Lower half of a small robot's see-through body; it must survive falls from a desk. Datum: axis at the tyres' underside; y rearward, mm.
- Meets a dome, 32 across, at z 16.5. The dome's front lobe, 5.7 wide, hangs outside this part and has a window 3.3 wide, z 12.9 to 14.4, to be caught. Its rear lobe takes a 1.4 screw at z 13.8, which passes through this part and bites in the robot's inner frame.
- A chassis, 25.2 across, passes through the bottom; its flange, radius 13.5 but cut back in front to y -12.7, rests at z 3.4.
- Wheels, 11.5 over the tyres, stand at y 4, z 5.75, x ±9.95 to ±13.05.
- Four sensor housings, 4.6 to 5 wide, look out at ±29 and ±151 degrees from the front, z 9 upward.
- A carrier (in the program, the saddle) grips the foot of the robot (the host) at radius 15.95. In front it has a slot 7 wide, roof at z 3.8, in which the 17 g robot must catch and come free by hand. Drums under the tyres press up on each with 0.4 N, and the catch helps to hold the robot down on them.
- A speaker behind the front must be heard.
- 30,000 a year.

Clear, tough and springy at once means polycarbonate, injection moulded in a polished tool with 1.1 mm walls. The wheels' rear corners reach about 16 mm from the axis, beyond the inside of a 32 mm cup, so the shell bulges over them. A lip at the foot carries the chassis's flange.

Front and rear panels are sunk, so that the dome's lobes lie flush. On the front panel a barb 3.0 mm wide and 1.2 mm high enters the lobe's window; the rear panel has the screw's hole.

The catch for the carrier is a tab 3.0 mm wide that reaches 16.6 mm from the axis, 0.65 mm past the carrier's wall. A stiff shell could not give that much, so two 0.8 mm slits free a tongue 4.2 mm wide up to z 11.8, and the lip is cut away behind it. The slits let the sound out too, with two short slots between them. The sensor openings run up to the seam, so the housings drop in from above.

The part in FreeCAD (millimetres):

```python
"""Lower shell."""

import math
import FreeCAD as App
import Part
from FreeCAD import Vector

DRAFT = 0.8
SLOPE = math.tan(math.radians(DRAFT))
HOST_R = 16
SEAM = 16.5
SHELL = 1.1
BULGE_AT, BULGE_R, BULGE_BLEND = (12, 7.5), 3.8, 3.0
SHELL_FOOT, SHELL_TAPER, LIP_TOP = 2.3, 0.25, 3.4
PANEL_R = 14.85
PANEL_W = 6.0
PANEL_WALL = 1.05
CATCH_Z, CATCH_W, CATCH_HIGH, CATCH_OUT = 13.0, 3.0, 1.2, 15.4
TAB_W, TAB_Z, TAB_OUT, TAB_RAMP, TAB_LEAD = 3.0, (2.4, 3.8), 16.6, 0.35, 0.75  # its flat bears in the saddle's front slot; tilting the host, or a fingernail in the slot, frees it
TONGUE_W, TONGUE_TOP, SLIT = 4.2, 11.8, 0.8  # the tab's spring; its slits also let the sound out
SOUND_SLOT, SOUND_Z = (2.2, 0.9), (8.5, 10.4)  # before the speaker; shortened to leave the tongue its two edges
SENSOR_ANGLES = (29, -29, 151, -151)
SENSOR_BACK = 13.45
SENSOR_TOP, SENSOR_LOW = (16.2, 2.5), (11.3, 2.3)  # height and radius of the housing's two ends
BEZEL_W = 0.6
REAR_SCREW_Z = 13.8
TRACK = 23
WHEEL_Y = 4
TYRE_BORE = 8.5
TYRE_CORD = 1.5
TYRE_R = TYRE_BORE / 2 + TYRE_CORD
WHEEL_W = 3.1
CORE_R = 12.6
SCREW_D = 1.4


def meet(a, ra, b, rb, way=1):
    """The point that lies ra from a and rb from b, to the left (way 1) or right (-1) of the line from a to b."""
    d = math.dist(a, b)
    ux, uy = (b[0] - a[0]) / d, (b[1] - a[1]) / d
    along = (ra**2 - rb**2 + d**2) / (2 * d)
    off = way * math.sqrt(ra**2 - along**2)
    return a[0] + along * ux - off * uy, a[1] + along * uy + off * ux


def toward(a, b, far):
    """The point at this distance from a on the line to b."""
    return tuple(p + (q - p) * far / math.dist(a, b) for p, q in zip(a, b))


def arc_points(centre, r, start, end):
    """Start, middle and end of the shorter arc between two points round a centre."""
    halfway = ((start[0] + end[0]) / 2, (start[1] + end[1]) / 2)
    return start, toward(centre, halfway, r), end


def host_plan(grow, z):
    """The host's outline, a circle with a bulge over the rear of each wheel, grown outward and lying at height z."""
    origin, r, blend = (0, 0), HOST_R + grow, BULGE_BLEND - grow
    before, behind = (meet(origin, HOST_R + BULGE_BLEND, BULGE_AT, BULGE_R + BULGE_BLEND, way) for way in (-1, 1))
    a, b, c, d = toward(before, origin, blend), toward(before, BULGE_AT, blend), toward(behind, BULGE_AT, blend), toward(behind, origin, blend)
    right = [
        arc_points(origin, r, (0, -r), a),
        arc_points(before, blend, a, b),
        arc_points(BULGE_AT, BULGE_R + grow, b, c),
        arc_points(behind, blend, c, d),
        arc_points(origin, r, d, (0, r)),
    ]
    left = [[(-x, y) for x, y in reversed(arc)] for arc in reversed(right)]
    return Part.Wire([Part.Arc(*[Vector(x, y, z) for x, y in arc]).toShape() for arc in right + left])


def host_form(*rows):
    """A solid through the host's outline at several (growth, height)."""
    return Part.makeLoft([host_plan(*row) for row in rows], True, True)


def sensor_outline(grow, y):
    """The egg shape of a proximity sensor's housing, at the host's heights."""
    (top, top_r), (low, low_r) = ((z, r + grow) for z, r in (SENSOR_TOP, SENSOR_LOW))
    lean = math.asin((top_r - low_r) / (top - low))
    upper, lower = ((r * math.cos(lean), z - r * math.sin(lean)) for z, r in ((top, top_r), (low, low_r)))
    upper_right, upper_left = Vector(upper[0], y, upper[1]), Vector(-upper[0], y, upper[1])
    lower_right, lower_left = Vector(lower[0], y, lower[1]), Vector(-lower[0], y, lower[1])
    egg = Part.Wire([
        Part.Arc(upper_right, Vector(0, y, top + top_r), upper_left).toShape(),
        Part.LineSegment(upper_left, lower_left).toShape(),
        Part.Arc(lower_left, Vector(0, y, low - low_r), lower_right).toShape(),
        Part.LineSegment(lower_right, upper_right).toShape(),
    ])
    return Part.Face(egg)


def sensor_prisms(grow, start, end):
    prism = sensor_outline(grow, -start).extrude(Vector(0, start - end, 0))
    return Part.makeCompound([prism.rotated(Vector(0, 0, 0), Vector(0, 0, 1), angle) for angle in SENSOR_ANGLES])


def rear_screw_hole():
    return Part.makeCylinder(SCREW_D / 2 + 0.1, 5, Vector(0, PANEL_R - 1.5, REAR_SCREW_Z), Vector(0, 1, 0))


def sound_slot(z, y, depth):
    """A level slot with round ends, running forward from y."""
    length, width = SOUND_SLOT
    r = width / 2
    x = length / 2 - r
    outline = Part.Wire([
        Part.LineSegment(Vector(-x, y, z - r), Vector(x, y, z - r)).toShape(),
        Part.Arc(Vector(x, y, z - r), Vector(x + r, y, z), Vector(x, y, z + r)).toShape(),
        Part.LineSegment(Vector(x, y, z + r), Vector(-x, y, z + r)).toShape(),
        Part.Arc(Vector(-x, y, z + r), Vector(-x - r, y, z), Vector(-x, y, z - r)).toShape(),
    ])
    return Part.Face(outline).extrude(Vector(0, -depth, 0))


def tongue_slits():
    """The two slits that free the tongue, and the sound slots between them."""
    depth = HOST_R - CORE_R + 1
    slits = []
    for s in (1, -1):
        slit = Part.makeBox(SLIT, depth, TONGUE_TOP, Vector(s * (TONGUE_W + SLIT) / 2 - SLIT / 2, -HOST_R, 0))
        slits.append(slit.makeFillet(0.35, [e for e in slit.Edges if e.BoundBox.YLength > depth / 2]))
    return slits + [sound_slot(z, 1 - CORE_R, depth) for z in SOUND_Z]


def panel_cone(r):
    """The drafted cone from the shell's foot to the seam, with this radius at the seam."""
    drop = SEAM - SHELL_FOOT
    return Part.makeCone(r - drop * SLOPE, r, drop, Vector(0, 0, SHELL_FOOT))


def panel_blocks(width, r):
    """Front and rear blocks outside the panel cone, this wide at the seam and wider at the foot."""
    top = width / 2
    foot = top + (SEAM - SHELL_FOOT) * SLOPE
    y = -1.5 * HOST_R
    outline = Part.makePolygon([Vector(-foot, y, SHELL_FOOT), Vector(foot, y, SHELL_FOOT), Vector(top, y, SEAM), Vector(-top, y, SEAM), Vector(-foot, y, SHELL_FOOT)])
    return Part.Face(outline).extrude(Vector(0, 3 * HOST_R, 0)).cut(panel_cone(r))


def tongue_room():
    """The gap in the shell's lip into which the tongue springs back."""
    width = TONGUE_W + SLIT
    return panel_cone(PANEL_R - PANEL_WALL).common(Part.makeBox(width, HOST_R, SEAM, Vector(-width / 2, -HOST_R, 0)))


def side_profile(points, width):
    """A solid of this width, centred on x = 0, from its (y, z) points."""
    corners = [Vector(-width / 2, y, z) for y, z in points]
    return Part.Face(Part.makePolygon(corners + corners[:1])).extrude(Vector(width, 0, 0))


shell = host_form((-SHELL_TAPER - 0.4, SHELL_FOOT), (-SHELL_TAPER, SHELL_FOOT + 0.4), (0, SEAM))

# low, curved bezels round the sensors
lower = Part.makeCone(HOST_R + 0.02, HOST_R + 0.14, 9, Vector(0, 0, SEAM - 9))
shell = shell.fuse(sensor_prisms(BEZEL_W, PANEL_R, HOST_R + 1).common(lower)).removeSplitter()

# the room, less the two sunken panels that the dome's lobes lie on
room = host_form((-SHELL - SHELL_TAPER, LIP_TOP), (-SHELL, SEAM))
room = room.cut(panel_blocks(PANEL_W + 2 * PANEL_WALL - 0.1, PANEL_R - PANEL_WALL))
shell = shell.cut(room)
shell = shell.cut(panel_blocks(PANEL_W - 0.1, PANEL_R))

# the opening within the lip
lip = LIP_TOP - SHELL_FOOT
length, width = TRACK + WHEEL_W + 0.6, 2 * TYRE_R - 0.2
wheels = Part.makeBox(length, width, lip, Vector(-length / 2, WHEEL_Y - width / 2, SHELL_FOOT))
wheels = wheels.makeFillet(1.2, [e for e in wheels.Edges if e.BoundBox.ZLength > lip / 2])
shell = shell.cut(Part.makeCylinder(CORE_R + 0.15, lip, Vector(0, 0, SHELL_FOOT)))
shell = shell.cut(wheels)

shell = shell.cut(sensor_prisms(0.08, SENSOR_BACK, HOST_R + 1))

# barb for the dome's front lobe
barb = side_profile([(0.4 - PANEL_R, CATCH_Z), (0.4 - PANEL_R, CATCH_Z + CATCH_HIGH), (0.1 - PANEL_R, CATCH_Z + CATCH_HIGH), (-CATCH_OUT, CATCH_Z + 0.3), (-CATCH_OUT, CATCH_Z)], CATCH_W)
shell = shell.fuse(barb)

# tab for the saddle
tab = side_profile([(0.7 - PANEL_R, TAB_Z[1]), (TAB_RAMP - TAB_OUT, TAB_Z[1]), (-TAB_OUT, TAB_Z[1] - 0.3), (-TAB_OUT, TAB_Z[1] - 0.55), (TAB_LEAD - TAB_OUT, TAB_Z[0]), (0.7 - PANEL_R, TAB_Z[0])], TAB_W)
shell = shell.fuse(tab).removeSplitter()

for slit in tongue_slits():
    shell = shell.cut(slit)
shell = shell.cut(tongue_room())
shell = shell.cut(rear_screw_hole())

result = shell.removeSplitter()
Part.show(result)
```
